A round pillar, 114 mm across, holds up one end of a loading robot's bed and needs a base that joins it to a welded stand. Measured from the pillar's axis, the stand offers two level seats: a bar 60 × 340 mm centred 95 mm behind, with M10 threads 120 mm to each side, and a block 212 mm wide reaching from 45 behind to 95 ahead, with M10 threads at 65 ahead and 80 to each side. An end stop can push the bed with 7 kN, 440 mm above the seats, forward or back; the base will be painted, and 60 are made a year.

The stop makes 7 × 0.44 = 3.1 kN m. Across the 160 mm between the screw rows that is 19 kN, or just under 10 kN a screw, which M10 carries.

The plate follows its seats: a bar 360 mm wide over the rear one, then a nose 200 mm wide over the block. The weakest section lies where it narrows, 60 mm behind the axis and 35 mm from the rear screws. At 20 mm thick the stress there is 19 300 × 35 / (200 × 20² / 6) = 51 MPa, well under S235's yield.

The outline is laser-cut and the 11 mm holes are drilled; S235 welds to the pillar. A 40 mm hole on the axis vents the pillar while it is welded and painted. Corners are rounded to 10 mm and edges broken by 0.3.

CAD program (CadQuery, mm):

```python
"""Pedestal base."""

import cadquery as cq

CLEAR = {10: 11}
EDGE_BREAK = 0.3  # on the cut edges of large sheets, plates and sections

POST_X = (-750, 830)
PEDESTAL = (-655, 30, 258)  # middle of the pedestal's underside; it is rigid, with no swivel inside
PACKER_X = POST_X[0] - PEDESTAL[0]
BASE_T = 20
PACKER_SCREWS = [(PACKER_X, -120), (PACKER_X, 120)]
BLOCK_SCREWS = [(65, -80), (65, 80)]

bar = (-135, -60)
wide = 180
nose = 92
narrow = 100
edge = EDGE_BREAK

half = [(bar[0], wide), (bar[1], wide), (bar[1], narrow), (nose, narrow)]

result = (
    cq.Workplane("XY")
    .polyline(half + [(x, -y) for x, y in half[::-1]])
    .close()
    .extrude(BASE_T)
    .edges("|Z")
    .fillet(10)
    .faces("|Z")
    .edges()
    .chamfer(edge)
    .faces(">Z")
    .workplane(origin=(0, 0, 0))
    .hole(40)  # vent
    .pushPoints(PACKER_SCREWS + BLOCK_SCREWS)
    .hole(CLEAR[10])
)
```
